Carries a small vertical drive along a beam. Datum: lead screw axis at the carriage's mid-length; x right, y rear, z up.
- Rods 6 mm at z 23 (two bushes 8 across, flange 12) and z -18.5 (one slotted bush 8 across, flange 10 with flats 8.4 apart, which must not turn).
- Nut from the front: barrel 10, flange 19 x 3, three M2.5 on a 15 mm circle.
- Vertical motor, NEMA 11, face at z 31.5, axis x 29, screws from below on a 23 mm square. Under it hangs a tube 21 across; its flange is 25 x 3.9 with flats 23.6 apart.
- M5 x 0.5 switch along x at z 11.5, sensing to the right.
- Leads of the motor and the M5 switch are tied to two saddles 9 wide, each on one M3 screw.
- Home switch slot at x -11, z 13.5, from 1 to 9 behind the front stop, takes a 2 mm flag.
- Beam's wall at x -14. Stops 136 apart; travel at least 100.
- Vertical push 20 N at x 48.5. 150 a year.

The push of 20 N acts 48.5 mm beside the rods, so it tries to roll the carriage. The rods are 41.5 mm apart, and the lower bush answers with 20 x 48.5 / 41.5 = 23 N, which is little for acetal.

All bores along y are milled from one block of 6061, 28 mm long, which leaves 108 mm of travel. The lower bush's flats lie in a slot, which keeps its slot upright. The nut is sunk 6 mm into the front, so it adds no length.

The motor stands on a 5.5 mm shelf. The tube's flange lies in a pocket 4 deep, 0.1 below the face, so the motor always seats on metal. A ledge 1.5 thick carries the flange. The pocket has flats too: they stop the tube from turning and leave about 2 mm of shelf on each side, which the bolted motor face stiffens.

A small wing on the left carries the leads. The flag for the home switch is a tab of its own on the web, 7.5 mm below the wing.

The part in CadQuery (millimetres):

```python
"""Carriage."""

import math
import cadquery as cq

CORNER_R = 3.2  # inside corners that a 6 mm cutter leaves
BUSH_D = 8
BUSH_FLANGE = 12
FLOAT_FLANGE_T = 1.5
FLOAT_SEAT = 8.5
BEAM_X = -60
FRONT_CHAMFER = 0.4  # on the front faces of beam and carriage
UPPER_ROD, LOWER_ROD = 23, -18.5
Y_SWITCH = (-11, 13.5)
FLAG_T = 2
HEAD_X = -31
CARRIAGE_L, CARRIAGE_LEFT, WEB_RIGHT = 28, -7, 12
RING_R, RING_L, PAD_Z = 8.5, 4, 29.5
SHELF_Z, SHELF_T, SHELF_LEFT, SHELF_RIGHT = 26, 5.5, 12.5, 43.5
WING_LEFT, WING_FRONT = -13.4, -10
NUT_SINK, SADDLE_X, Z_SWITCH_Z = 6, -9.5, 11.5
SENSOR_LEAD_Y, WING_NOTCH_X, WING_NOTCH_W = 9.5, -10.5, 3  # the Z switch's lead comes down through the wing, and is tied beside the switch
TUBE_D = 21
TUBE_FLANGE_D = 25
TUBE_FLANGE_T = 3.9
TUBE_SINK = 0.1
TUBE_FLATS = 23.6  # two flats on the flange keep the tube from turning
NEMA11 = {"side": 28, "length": 31.5, "square": 23, "thread": 2.5}
NUT_FLANGE_D = 19
NUT_BARREL_D = 10
NUT_PCD = 15
PITCH = {2: 0.4, 2.5: 0.45, 3: 0.5, 5: 0.5, 8: 1}  # M5 and M8 are fine threads
CLEARANCE = {2.5: 2.9, 3: 3.4}
UP = (0, 0, 1)
LEFT = (-1, 0, 0)
FRONT = (0, -1, 0)
REAR = (0, 1, 0)


def block(x0, x1, y0, y1, z0, z1):
    return cq.Workplane(origin=(x0, y0, z0)).box(x1 - x0, y1 - y0, z1 - z0, centered=False)


def hole(start, normal, d, depth, lead_in=0.0, point=False):
    """The body of a hole that goes in against the normal."""
    start, inward = cq.Vector(*start), cq.Vector(*normal) * -1
    body = cq.Workplane(obj=cq.Solid.makeCylinder(d / 2, depth, start, inward))
    if lead_in:
        body = body.union(cq.Workplane(obj=cq.Solid.makeCone(d / 2 + lead_in, d / 2, lead_in, start, inward)))
    if point:
        tip = d / 2 * math.tan(math.radians(20))
        body = body.union(cq.Workplane(obj=cq.Solid.makeCone(d / 2, 0, tip, start + inward * depth, inward)))
    return body


def tapped(start, normal, d, depth):
    """A blind thread, with the tap drill three pitches deeper."""
    return hole(start, normal, d, depth).union(hole(start, normal, d - PITCH[d], depth + 3 * PITCH[d], point=True))


def square(pitch):
    return [(u * pitch / 2, v * pitch / 2) for u in (-1, 1) for v in (-1, 1)]


def nut_holes(first):
    return [(NUT_PCD / 2 * math.cos(math.radians(first + a)), NUT_PCD / 2 * math.sin(math.radians(first + a))) for a in (0, 120, 240)]


def tube_seat(center, depth):
    """Pocket for the guide tube's flange."""
    r, flat = TUBE_FLANGE_D / 2 + 0.1, TUBE_FLATS / 2 + 0.03
    x = math.sqrt(r ** 2 - flat ** 2)
    return (
        cq.Workplane(origin=center)
        .moveTo(-x, flat)
        .lineTo(x, flat)
        .threePointArc((r, 0), (x, -flat))
        .lineTo(-x, -flat)
        .threePointArc((-r, 0), (-x, flat))
        .close()
        .extrude(-depth)
        .edges("|Z")
        .fillet(2.1)
    )


half, axis, top = CARRIAGE_L / 2, HEAD_X - BEAM_X, SHELF_Z + SHELF_T
bottom, dip_x = LOWER_ROD + CARRIAGE_LEFT, SHELF_LEFT - CORNER_R
dip = (dip_x, UPPER_ROD + math.sqrt((RING_R + CORNER_R) ** 2 - dip_x ** 2))  # hollow between the bush's ring and the shelf
share = RING_R / (RING_R + CORNER_R)
ring_end = (share * dip[0], UPPER_ROD + share * (dip[1] - UPPER_ROD))  # where the ring runs into the hollow
ring_left = (CARRIAGE_LEFT, UPPER_ROD + math.sqrt(RING_R ** 2 - CARRIAGE_LEFT ** 2))

carriage = (
    cq.Workplane("XZ", origin=(0, -half, 0))
    .moveTo(CARRIAGE_LEFT, bottom)
    .lineTo(WEB_RIGHT, bottom)
    .lineTo(WEB_RIGHT, SHELF_Z)
    .lineTo(SHELF_RIGHT, SHELF_Z)
    .lineTo(SHELF_RIGHT, top)
    .lineTo(SHELF_LEFT, top)
    .lineTo(SHELF_LEFT, dip[1])
    .threePointArc((dip[0], dip[1] - CORNER_R), ring_end)
    .threePointArc((0, UPPER_ROD + RING_R), ring_left)
    .close()
    .extrude(-CARRIAGE_L)
)
carriage = carriage.edges(cq.selectors.NearestToPointSelector((WEB_RIGHT, 0, SHELF_Z))).fillet(CORNER_R)
carriage = carriage.faces("<Z").edges("|Y").fillet(6)
carriage = carriage.faces("<Y").edges().chamfer(FRONT_CHAMFER)

carriage = (
    carriage
    .cut(block(CARRIAGE_LEFT, RING_R, RING_L - half, half, PAD_Z, top))  # flat for the cable saddle
    .union(block(WING_LEFT, CARRIAGE_LEFT + 2, WING_FRONT, half, UPPER_ROD - 1, PAD_Z))
    .union(block(WING_LEFT, CARRIAGE_LEFT, WING_FRONT, WING_FRONT + 4.5, Y_SWITCH[1] - FLAG_T / 2, Y_SWITCH[1] + FLAG_T / 2))  # flag for the Y home switch
)

# way for the Z switch's lead, open to the rear
notch = (
    cq.Workplane(origin=(WING_NOTCH_X, half, PAD_Z))
    .slot2D(2 * (half - SENSOR_LEAD_Y) + WING_NOTCH_W, WING_NOTCH_W, 90)
    .extrude(UPPER_ROD - 1 - PAD_Z)
)
carriage = carriage.cut(notch)
carriage = carriage.cut(block(-FLOAT_SEAT / 2, FLOAT_SEAT / 2, -half, FLOAT_FLANGE_T - half, bottom, 0))

for normal, y, lower in ((FRONT, -half, FLOAT_FLANGE_T - half), (REAR, half, half)):
    carriage = (
        carriage
        .cut(hole((0, y, UPPER_ROD), normal, BUSH_FLANGE + 0.4, 1))
        .cut(hole((0, y - normal[1], UPPER_ROD), normal, BUSH_D, half, 0.3))
        .cut(hole((0, lower, LOWER_ROD), normal, BUSH_D, half, 0.2))
    )

carriage = carriage.cut(hole((0, -half, 0), FRONT, NUT_FLANGE_D + 1.6, NUT_SINK))
carriage = carriage.cut(hole((0, NUT_SINK - half, 0), FRONT, NUT_BARREL_D + 0.2, CARRIAGE_L, 0.3))
for x, z in nut_holes(0):
    carriage = carriage.cut(tapped((x, NUT_SINK - half, z), FRONT, 2.5, 6))

carriage = carriage.cut(tube_seat((axis, 0, top), TUBE_FLANGE_T + TUBE_SINK))
seat_rim = cq.selectors.BoxSelector((axis - 13, -12.7, top - 0.1), (axis + 13, 12.7, top + 0.1))
carriage = carriage.edges(seat_rim).chamfer(0.3)
carriage = carriage.cut(hole((axis, 0, top), UP, TUBE_D + 0.2, SHELF_T))
for x, y in square(NEMA11["square"]):
    carriage = carriage.cut(hole((axis + x, y, top), UP, CLEARANCE[2.5], SHELF_T))

carriage = (
    carriage
    .cut(hole((SADDLE_X, 0, PAD_Z), UP, 3, PAD_Z - UPPER_ROD + 1))
    .cut(hole((CARRIAGE_LEFT, 0, Z_SWITCH_Z), LEFT, 5, WEB_RIGHT - CARRIAGE_LEFT))  # M5 x 0.5 for the Z home switch
    .cut(tapped((CARRIAGE_LEFT, SENSOR_LEAD_Y, Z_SWITCH_Z), LEFT, 3, 5))
)

result = carriage
```
